Leads enter a drone's motor pod through a window. This part holds them there against a tug and keeps water out.

Origin: the middle lead's axis, at the tube-side edge of the window; x runs into the pod, z up. The window is 18 wide and 9 high, centred on the leads, in a cast wall 6 to 7 mm thick. Two 4 mm leads lie at y ±4.5 and a 2 mm lead at y 0. Their plug is already on and fills most of the window, so the part goes on afterwards.

Inside the pod the ceiling is at z 4.3. The cover, fitted last, brings up a rib to z −3.7, 17.1 wide at its top, from x 9.9 to 13.1. Cast ribs stand at y ±13, and electronics begin at x 16. The tube side is open within a radius of 16 mm about a point 5.7 below the leads. −20 to 50 °C. 9,000 pods a year.

Because the plug goes through first, the bush is split in the leads' plane, and both halves are the same piece. EPDM seals against metal and cable jackets. The shut mould parts at the flat face, where ribs form the grooves.

The grooves are 3.6 and 1.8 mm in diameter, a tenth under the leads, so closing the halves grips all three. The neck is 18.4 mm wide for the 18 mm window. A bead half a millimetre larger all round snaps over the window's edge on the tube side.

On the pod side is a head 23 mm wide, which cannot pull out through the window. It fits between the cast ribs 26 mm apart and ends at x 15, 1 mm short of the electronics. Two halves stand 9 mm high, but ceiling and rib leave 8 mm. Closing the cover therefore squeezes the head by 1 mm and tightens its hold on the leads, with no extra fastener.

The model, in OpenSCAD:

```openscad
/* Lead bush. One of two halves that close round the leads where they enter the pod; z = 0 is the leads' plane, x = 0 the rotor's axis, and the window's tube-side edge is at x = -48. Its bead snaps over the window's far edge. */

$fn = 96;

WHEELBASE = 1640;
ROTOR_R = WHEELBASE / 2;
HINGE_R = 370;
DRAFT = 1;
FOLD_WALL = 4;
TUBE_L = 398;
LEAD_WINDOW_W = 18;
LEAD_WINDOW_H = 9;
LEAD_D = 4;
THROTTLE_D = 2;
LEAD_PITCH = 4.5;
LEAD_BUSH_X = [-40, -33];
LEAD_BUSH_W = 23;

TUBE_END = HINGE_R + FOLD_WALL + TUBE_L - ROTOR_R;
BUSH_GRIP = 0.2;

shoulder = LEAD_BUSH_X[0];
end = LEAD_BUSH_X[1];
neck = LEAD_WINDOW_W / 2 + BUSH_GRIP;
head = LEAD_BUSH_W / 2;
eps = 0.01;

// An oblong from z = 0, extruded with every side leaning inward by the draft.
module drafted(x0, x1, y0, y1, height, draft = DRAFT) {
    size = [x1 - x0, y1 - y0];
    inset = height * tan(draft);
    translate([(x0 + x1) / 2, (y0 + y1) / 2, 0])
        linear_extrude(height, scale = [1 - 2 * inset / size[0], 1 - 2 * inset / size[1]])
            square(size, center = true);
}

// A cylinder along x.
module rod(diameter, x0, x1, y) {
    translate([x0, y, 0])
        rotate([0, 90, 0])
            cylinder(h = x1 - x0, d = diameter);
}

difference() {
    union() {
        // neck, run 1 mm into the head
        drafted(TUBE_END - 0.5, shoulder + 1, -neck, neck, LEAD_WINDOW_H / 2, draft = 2);
        // head
        drafted(shoulder, end, -head, head, LEAD_WINDOW_H / 2, draft = 2);
        // bead
        drafted(TUBE_END - 1.5, TUBE_END, -neck - 0.5, neck + 0.5, LEAD_WINDOW_H / 2 + 0.5);
    }
    for (lead = [[-1, LEAD_D], [0, THROTTLE_D], [1, LEAD_D]])
        rod(0.9 * lead[1], TUBE_END - 2, end + eps, lead[0] * LEAD_PITCH);
}
```
